We need the washable cloth for a mopping robot, 500,000 a year with the robots. It lies under a flat plate whose underside runs 3 mm above the floor. Positions are from the robot's centre, y forward, in mm. The plate is round at the rear, radius 152, with a straight front edge at y=-27, which steps back to y=-45 beyond x=±100. Four strips of loop tape, 80×12, are sewn on top at (±50,-35) and (±48,-116), and hold the cloth to hook strips glued under the plate; hook and loop together are 1 mm thick. Water drips through the plate at y=-44, from x=-88 to 88. Keep clear of the tyres, which stand at x=±104 to ±121 and reach back to y=-39, and of the brush cover, which ends at y=-26. The robot's own rim has a radius of 162. The cloth should touch the floor all over, yet drag little.

Microfibre cloth spreads the dripped water by itself and survives washing. A flat shape like this is cut with a steel-rule die.

The cloth is 3.6 mm thick in a gap of 3 mm. The plate squeezes it by 0.6 mm, and the tapes by 1 mm more, enough to keep it on the floor everywhere without carrying the robot's weight.

At the rear its radius is 154 mm, 2 mm more than the plate, so the cloth covers the plate's edge. It still stays 8 mm inside the robot's rim. The front edge is at y = −27.5, which leaves 1.5 mm to the brush cover and keeps the row of drips well inside the cloth.

Beyond x = ±100 the cloth steps back to y = −45.5, 6.5 mm behind the tyres, so a wheel cannot seize a wet corner. The inner corners of these steps are rounded by 5 mm against tearing.

The model, in FreeCAD:

```python
"""Mop pad."""

import math
import FreeCAD as App
import Part
from FreeCAD import Vector

WHEEL_R = 33
AXLE_Y = -6
HOUSING_IN = 102

MOP_R, PAD_T, MOP_FRONT, MOP_SHOULDER = 154, 3, -27, AXLE_Y - WHEEL_R - 6


def mop_plan(radius, front):
    """It stands back for the wheels."""
    x = HOUSING_IN - 2
    y = MOP_SHOULDER + front - MOP_FRONT
    r = 5
    end = math.sqrt(radius**2 - y**2)
    k = r * (1 - math.sqrt(0.5))

    left = [
        Part.LineSegment(Vector(-x, front, 0), Vector(-x, y + r, 0)),
        Part.Arc(Vector(-x, y + r, 0), Vector(-x - k, y + k, 0), Vector(-x - r, y, 0)),
        Part.LineSegment(Vector(-x - r, y, 0), Vector(-end, y, 0)),
    ]
    rim = Part.Arc(Vector(-end, y, 0), Vector(0, -radius, 0), Vector(end, y, 0))
    right = [
        Part.LineSegment(Vector(end, y, 0), Vector(x + r, y, 0)),
        Part.Arc(Vector(x + r, y, 0), Vector(x + k, y + k, 0), Vector(x, y + r, 0)),
        Part.LineSegment(Vector(x, y + r, 0), Vector(x, front, 0)),
    ]
    back = Part.LineSegment(Vector(x, front, 0), Vector(-x, front, 0))
    return Part.Face(Part.Wire([c.toShape() for c in left + [rim] + right + [back]]))


cloth = mop_plan(MOP_R, MOP_FRONT - 0.5).extrude(Vector(0, 0, PAD_T + 0.6))  # the plate presses it to the floor

result = cloth
Part.show(result)
```
